An air damper for a prosthetic knee needs its upper end closed, with a polished 10 mm rod sliding through. Heights are from the damper's lower pivot.

The barrel ends at 94 mm. It has a 23 mm mouth down to 91.6 and an M22 x 1 thread from there to 88, where the 30 mm bore begins. At the top of its stroke the piston's face stands at 86, but a dish in it, 16.2 mm wide, goes down to 77. At the bottom of the stroke the rod's eye comes down to 97.

House these: a lined bush 10 x 12 x 10, an O-ring 10 x 2, a wiper 10 x 14 x 2, and an O-ring 20.5 x 1.5 against the barrel. Pressure is 8 bar inside, rain and grit outside. It must unscrew for new seals. Yearly need: 200.

Only 3 mm is free between the barrel's end and the rod's eye, while bush, seal and wiper need about 16 mm in a row. So the bush goes down into the piston's dish. A boss 15.5 mm across hangs to 79 mm, 2 mm above the dish's floor and 0.35 mm clear round its side.

Above the bush come a groove 13.4 mm across and 2.65 wide for the rod's O-ring, and then the wiper's seat, outermost, where the grit arrives. The flange is 28 mm across, and its top is at 96 mm, 1 mm under the eye. That is too thin for a hexagon, so two 2 mm holes take a pin spanner.

The air lifts the cap with 0.8 × π/4 × (23² - 10²) = 270 N, which is little for an M22 thread. Everything is round, so I turn it from 6061-T6 and anodise it.

CAD program (build123d, mm):

```python
"""Cylinder cap."""

from build123d import *

BARREL_TOP = 94
BORE_TOP = 88
GLAND_M = 22
STATIC_W = 2.2
STATIC_DEPTH = 1.2
GLAND_D, GLAND_TOP_D, GLAND_TOP, GLAND_FOOT, GLAND_BOSS_D = 28, 23, 96, 79, 15.5
ROD_D = 10
ROD_BUSH = (10, 12, 10)
MOVING_W = 2.65
MOVING_DEPTH = 1.7
ROD_SEAL_Z, WIPER_Z, WIPER_D, WIPER_H, WIPER_LIP_D = 89.7, 93.2, 14, 2, 12
SPANNER_D, SPANNER_R, SPANNER_DEPTH = 2, 8.9, 1.5
LEAD, EASE = 0.5, 0.3  # lead-in chamfers, large and small


def half_section(points):
    """The closed (radius, z) outline of a turned piece, on the XZ plane."""
    with BuildSketch(Plane.XZ) as outline:
        with BuildLine():
            Polyline(*points, close=True)
        make_face()
    return outline.sketch


def seal_bore(thread):
    """Diameter of the mouth in which the O-ring behind a thread seals."""
    return thread + 1


def gland_outside():
    boss, r, root, groove = GLAND_BOSS_D / 2, GLAND_M / 2, seal_bore(GLAND_M) / 2 - STATIC_DEPTH, BARREL_TOP - STATIC_W
    return [(boss - EASE, GLAND_FOOT), (boss, GLAND_FOOT + EASE), (boss, BORE_TOP), (r - 0.6, BORE_TOP), (r, BORE_TOP + 0.6), (r, groove), (root, groove), (root, BARREL_TOP),
            (GLAND_D / 2, BARREL_TOP), (GLAND_D / 2, BARREL_TOP + LEAD), (GLAND_TOP_D / 2, GLAND_TOP)]


def gland_inside():
    seat, land, seal = ROD_BUSH[1] / 2, ROD_D / 2 + 0.15, ROD_D / 2 + MOVING_DEPTH
    return [(WIPER_LIP_D / 2, GLAND_TOP), (WIPER_LIP_D / 2, WIPER_Z + WIPER_H), (WIPER_D / 2, WIPER_Z + WIPER_H), (WIPER_D / 2, WIPER_Z), (land, WIPER_Z),
            (land, ROD_SEAL_Z + MOVING_W), (seal, ROD_SEAL_Z + MOVING_W), (seal, ROD_SEAL_Z), (land, ROD_SEAL_Z), (land, GLAND_FOOT + ROD_BUSH[2]),
            (seat, GLAND_FOOT + ROD_BUSH[2]), (seat, GLAND_FOOT + 2 * EASE), (seat + EASE, GLAND_FOOT)]


with BuildPart() as cap:
    revolve(half_section([*gland_outside(), *gland_inside()]), Axis.Z)
    with Locations((0, 0, GLAND_TOP)), PolarLocations(SPANNER_R, 2):
        Hole(SPANNER_D / 2, SPANNER_DEPTH)  # for a pin spanner

result = cap.part
```
